Design the narrow shelf where a toy hospital keeps its medicines: a jar and two bottles, each 35 mm across, standing loose. It carries up to 30 N.

The shelf is trapped between lower and upper posts, 15 mm wide and 35 mm deep, whose centres are 192.5 mm left and right of the middle. At each post a 7 mm connector pin passes through on the centre, and 6 mm dowels pass 11 mm in front of and behind it. The pins and dowels are cut for a shelf 12 mm thick.

A toy drip slides up and down past the left front corner. It sweeps a column 16 mm wide and 24 mm deep, centred 231 mm left of the middle and 45 mm ahead of the posts' centres. Don't touch it.

Children reach up to this shelf, so mind the corners. Yearly need: 10,000.

With the thickness given, the question is whether a narrow board spans 370 mm between the posts. In MDF, 70 mm deep, 30 N in the middle gives 30 x 370/4 = 2.8 Nm, or 1.7 MPa, and about 1 mm of sag if the ends were free to turn. Clamping reduces that.

A depth of 70 mm leaves 17.5 mm in front of and behind a bottle. The length of 440 mm carries the board 20 mm past the posts' outer faces, so no hole is near an end.

The pins get 7.5 mm holes and the dowels 6.2 mm. The dowels therefore locate the shelf, and the pins only clamp it.

The corners have 15 mm radii. They are kind to a child's head, and they open the gap to the drip from 3 to 7 mm. The board is routed and painted white, with the holes masked so that paint doesn't tighten them.

CAD program (FreeCAD, mm):

```python
"""Medicine shelf."""

import FreeCAD as App
import Part
from FreeCAD import Vector

BOTH = (-1, 1)
T = 12
EDGE = 1
SNUG = 0.2
RUN = 0.5
DOWEL_D = 6
PIN_D = 7
BAY = 400
OVERHANG = 8
TOP_W = BAY + 2 * (T + OVERHANG)
POST_T = 15
POST_X = (BAY - POST_T) / 2
LEDGE_D = 70
LEDGE_R = 15
SPLICE_SET = 11  # a long dowel on each side of the cam pin runs through the shelf into both posts


ledge = Part.makeBox(TOP_W, LEDGE_D, T, Vector(-TOP_W / 2, -LEDGE_D / 2, 0))
ledge = ledge.makeFillet(LEDGE_R, [e for e in ledge.Edges if e.BoundBox.ZLength > T / 2])
ledge = ledge.makeFillet(EDGE, [e for e in ledge.Edges if e.BoundBox.ZLength < T / 2])

holes = []
for s in BOTH:
    holes.append(Part.makeCylinder((PIN_D + RUN) / 2, T, Vector(s * POST_X, 0, 0)))
    for t in BOTH:
        holes.append(
            Part.makeCylinder((DOWEL_D + SNUG) / 2, T, Vector(s * POST_X, t * SPLICE_SET, 0))
        )
ledge = ledge.cut(holes)

result = ledge
Part.show(result)
```
